A small outdoor robot throws dirt from its right wheel onto its deck and switches. This guard has to stop most of it.

Positions in mm from the ground under mid-axle: x outward, y forward, z up.
- Tyre: 185 across, 40 wide, centred at x 182.5, y 0, z 92.5.
- Body: flat flank at x 153 up to about z 168; above that it slopes inward to x 139, z 174 at the axle.
- Threads in the flank: two M3, at y −8 and y 54, both at z 152.
- Mast's neck on the deck: 60 across, centred at x 112, y 32, from z 181 to z 222. It reaches x 142.
- Someone will lean on it: 100 N downward above the middle of the tyre.
- Nothing may stand out beyond the tyre's outer face at x 202.5.
- Wet, gritty, in the sun; 60 a year.

A curved blade on a flat web needs no tool when it is sintered in PA12, and 60 a year would not pay for one.

The blade is 5 mm thick with an inner radius of 101, so it clears the tyre by 8.5 mm. It runs from 48° above the horizontal at the front to 32° behind the top. It ends at x 191, inside the tyre's outer face; the last 11.5 mm of tread stays uncovered.

The web lies on the flank, 5 mm thick, and 4.5 mm from the tyre. It has no window, though one would lighten it. A window 58 mm wide would bring the load down a narrow post behind it, 6 mm wide and 5 mm thick, with a section modulus of 25 mm³. By the levers the post would take 77 of the 100 N, 27 mm outside its middle: 77 × 27 / 25 = 83 MPa, where sintered PA12 breaks at about 48. Even half the load would give 54 MPa. Deepening the post inward would not save its foot at z 168, because the body leaves room for that only higher up.

The closed web is 88 mm wide at that height, and if only 30 mm of it carry the whole load, they see 100 × 27 / 125 = 22 MPa.

The 100 N acts 29.5 mm outside the flank. The web pivots on its lower edge, 12 mm below the screws, so they share 100 × 29.5 / 12 = 246 N. The rear one takes most of it, about 210 N.

The part in CadQuery (millimetres):

```python
"""Right mudguard."""

import math
import cadquery as cq

TYRE_D = 185
AXLE_Z = TYRE_D / 2
SIDE, REAR, NOSE, CORNER_R = 153, -22, 342, 5
SKIN = [
    (-30, (150, 71), (156, 77), (156, 102), (156, 135), (156, 167), (143, 171), (56, 171), (45, 171)),
    (0, (150, 68), (156, 74), (156, 102), (156, 135), (156, 167), (139, 174), (55, 175), (45, 175)),
    (35, (150, 64), (156, 70), (156, 102), (156, 135), (156, 166), (134, 178), (53, 179), (45, 179)),
    (85, (149, 61), (155, 67), (155, 102), (155, 135), (154, 168), (130, 184), (51, 188), (45, 190)),
    (145, (145, 54), (151, 60), (152, 102), (151, 137), (148, 174), (128, 190), (58, 194), (44, 203)),
    (205, (137, 52), (144, 58), (146, 102), (143, 140), (138, 175), (118, 191), (65, 195), (42, 214)),
    (255, (117, 52), (125, 58), (137, 102), (134, 143), (127, 175), (106, 191), (61, 196), (40, 217)),
    (295, (96, 55), (104, 61), (122, 104), (124, 145), (117, 175), (93, 191), (55, 195), (39, 214)),
    (324, (74, 63), (82, 69), (100, 106), (109, 145), (103, 173), (83, 188), (50, 190), (38, 201)),
    (346, (50, 76), (57, 82), (70, 108), (80, 143), (76, 164), (62, 174), (45, 176), (35, 182)),
]
GUARD_R, GUARD_T, GUARD_X, GUARD_ANGLES = 106, 5, (143, 191), (48, 122)
GUARD_SCREWS, GUARD_SCREW_Z = (-8, 54), 152
ANTENNA_Z = 322
M3_CLEAR = 3.4
GAP = 0.3


def skin_section(row):
    """One section of the skin, square to Y."""
    y, *half = row
    points = [(x, y, z) for x, z in half] + [(-x, y, z) for x, z in half[::-1]]
    return cq.Wire.makePolygon([cq.Vector(*p) for p in points], close=True)


def hull():
    """The body's outer form."""
    skin = cq.Workplane(obj=cq.Solid.makeLoft([skin_section(row) for row in SKIN]))
    return (
        cq.Workplane("XY", origin=(0, REAR, 0))
        .box(2 * SIDE, NOSE - REAR, ANTENNA_Z, centered=(True, False, False))
        .edges("|Z and <Y")
        .fillet(CORNER_R)
        .intersect(skin)
    )


def make_right_mudguard():
    axle = cq.Workplane("YZ", origin=(GUARD_X[0], 0, AXLE_Z))
    sector = [
        (2 * GUARD_R * math.cos(math.radians(a)), 2 * GUARD_R * math.sin(math.radians(a)))
        for a in GUARD_ANGLES
    ]

    # the blade, and a raised band along its inner edge
    blade = axle.circle(GUARD_R).circle(GUARD_R - GUARD_T).extrude(GUARD_X[1] - GUARD_X[0])
    band = axle.circle(GUARD_R + 1).circle(GUARD_R - GUARD_T).extrude(SIDE - GUARD_X[0])
    wedge = axle.polyline([(0, 0), *sector]).close().extrude(GUARD_X[1] - GUARD_X[0])
    guard = blade.union(band).intersect(wedge).cut(hull().translate((0, 0, GAP)))

    # the web that is screwed to the body; a window would leave too weak a post
    side = cq.Workplane("YZ", origin=(SIDE, 0, 0))
    web = (
        side.moveTo(REAR + 2, GUARD_SCREW_Z - 12)
        .rect(88, 65, centered=False)
        .extrude(GUARD_T)
        .intersect(side.moveTo(0, AXLE_Z).circle(GUARD_R - 1).extrude(GUARD_T))
        .cut(
            side.pushPoints([(y, GUARD_SCREW_Z) for y in GUARD_SCREWS])
            .circle(M3_CLEAR / 2)
            .extrude(GUARD_T)
        )
    )
    return guard.union(web)


result = make_right_mudguard()
```
